The two long sides of a bearing frame are joined at one end by a thick plate. This part joins them at the other end, where the sliding housing is put in.

- Sides: two parallel steel faces 133 mm apart, at right angles to the frame's mounting face.
- Nothing may stand behind the mounting face, which bolts flat to a conveyor.
- When it is put in, the housing passes 7 mm in front of the mounting face.
- A 50 mm shaft crosses the frame. Its edge comes within 65 mm of the open end.
- Load: up to 1 kN of pulley weight, trying to push the sides apart. It acts 30 mm in front of the mounting face.
- It must offer a flat place for a 28 x 50 mm label.
- Outdoors; 3,000 a year.

A piece of 50 x 6 flat bar, sawn to 133 mm, does everything here. S235 is weldable, and the bar holds the load even if it takes all of it alone with the shaft at its closest. The straight pull is 1,000/(50 × 6), about 3 N/mm². The load acts 27 mm in front of the bar's middle, and that bends it with 1,000 × 27/(50 × 6²/6) = 90 N/mm². The shaft's middle is then 65 mm along the frame from the bar's middle, and that bends the bar edgewise with 1,000 × 65/(6 × 50²/6) = 26 N/mm². Together that is about 119 N/mm², and S235 yields at 235. Farther in, the thick plate at the other end takes a growing share.

Thickness is the tight dimension. The 6 mm bar lies flush with the mounting face and leaves 1 mm under the passing housing, before paint and label. An 8 mm bar would block it.

The 50 mm width runs along the frame from its open end. That gives a long weld at each side, which keeps the frame square, takes the label with room to spare, and stays 15 mm clear of the shaft at its closest. There are no holes or bends.

CAD program (FreeCAD, mm):

```python
"""Tie plate."""

import FreeCAD as App
import Part
from FreeCAD import Vector

FRAME_H = 233
LEG = 50
LEG_T = 6
TIE_W = 50
GAP = FRAME_H - 2 * LEG

plate = Part.makeBox(TIE_W, GAP, LEG_T, Vector(0, -GAP / 2, 0))

result = plate
Part.show(result)
```
